Please design the piston for a 12.0 mm hard-anodised barrel. Zero is its front face; all sizes are in mm, measured rearward.

It is pressed on a 4.02 rod spigot that ends at 4.5, where the rod is staked into a 90° head 5.4 across. A 7 mm hub bears on the front face. The seal is 12.5 x 8 x 1.6 when free. With the piston home, the barrel begins to widen at 4.7, and the seal must stay ahead of that.

At the rear a urethane disc, 8.9 across and 3.0 thick, with a flange 9.7 x 0.6 at its back, snaps in over the rod's end. Its face must lie at 7.5, 1.0 proud of the piston.

Proof pressure is 15 bar, or 170 N; end blows reach about 300 N. Speed is up to 500 mm/s, greased for life. 3,000 a year.

The seal's place settles the layout. Its groove runs from 1.5 to 3.5 mm, 1.2 ahead of where the barrel widens. The root is 8 mm, and the 2 mm width gives the 1.6 seal some side room.

The outside is 11.9 mm, 0.05 clear each side, and the length 6.5. The rear recess is 2 mm deep, so its floor is flush with the staked rod end and the disc lies flat on both. Its mouth is 9.0, with an undercut 9.8 across and 0.7 wide for the disc's flange; no glue is needed. One millimetre of metal remains between seal groove and recess.

The 4.0 bore is a press fit on the spigot, which closes the leak path, and a countersink takes the staked head. I turn it from 6061-T6 for low moving mass and anodise it. Bore, outside, groove and recess come from one chucking, so they run true.

The model, in CadQuery:

```python
"""Piston. The front face, on which the hub bears, is z = 0, and z runs rearward."""

from math import radians, tan
import cadquery as cq

BORE = 12
EDGE = 0.2
LEAD_IN = 0.3
LEAD_ANGLE = 30  # of the cones that a seal passes
SPIGOT_D = 4
SPIGOT_HEAD_D = 5.4
PISTON_L, PISTON_PLAY = 6.5, 0.1
PISTON_RECESS_DEPTH = 2  # takes the rod's staked end and the piston's bumper
PISTON_GROOVE_D, PISTON_GROOVE_W, PISTON_GROOVE_AT = 8, 2, 1.5
BUMPER_D = 9
UNDERCUT_D, UNDERCUT_W = 9.8, 0.7  # a bumper's flange snaps in here


def lead(depth):
    """The length of a lead-in cone of that radial depth."""
    return depth / tan(radians(LEAD_ANGLE))


def bumper_recess(depth):
    """The undercut recess that a bumper snaps into, as (radius, depth) from the middle of its floor to its mouth."""
    mouth, undercut, lip = BUMPER_D / 2, UNDERCUT_D / 2, depth - UNDERCUT_W
    return [(0, depth), (undercut, depth), (undercut, lip), (mouth, lip), (mouth, EDGE), (mouth + EDGE, 0)]


r, groove, groove_end = (BORE - PISTON_PLAY) / 2, PISTON_GROOVE_D / 2, PISTON_GROOVE_AT + PISTON_GROOVE_W
recess = [(radius, PISTON_L - depth) for radius, depth in reversed(bumper_recess(PISTON_RECESS_DEPTH))]
piston = (
    cq.Workplane("XZ")
    .polyline([(0, 0), (r - EDGE, 0), (r, EDGE), (r, PISTON_GROOVE_AT), (groove, PISTON_GROOVE_AT), (groove, groove_end),
               (r, groove_end), (r, PISTON_L - lead(LEAD_IN)), (r - LEAD_IN, PISTON_L), *recess])
    .close()
    .revolve(360, (0, 0), (0, 1))
    .copyWorkplane(cq.Workplane("XY", origin=(0, 0, PISTON_L - PISTON_RECESS_DEPTH)))
    .cskHole(SPIGOT_D, SPIGOT_HEAD_D, 90, depth=PISTON_L)
    .copyWorkplane(cq.Workplane("YX"))
    .cskHole(SPIGOT_D, SPIGOT_D + 2 * LEAD_IN, 90, depth=EDGE + LEAD_IN)
)

result = piston
```
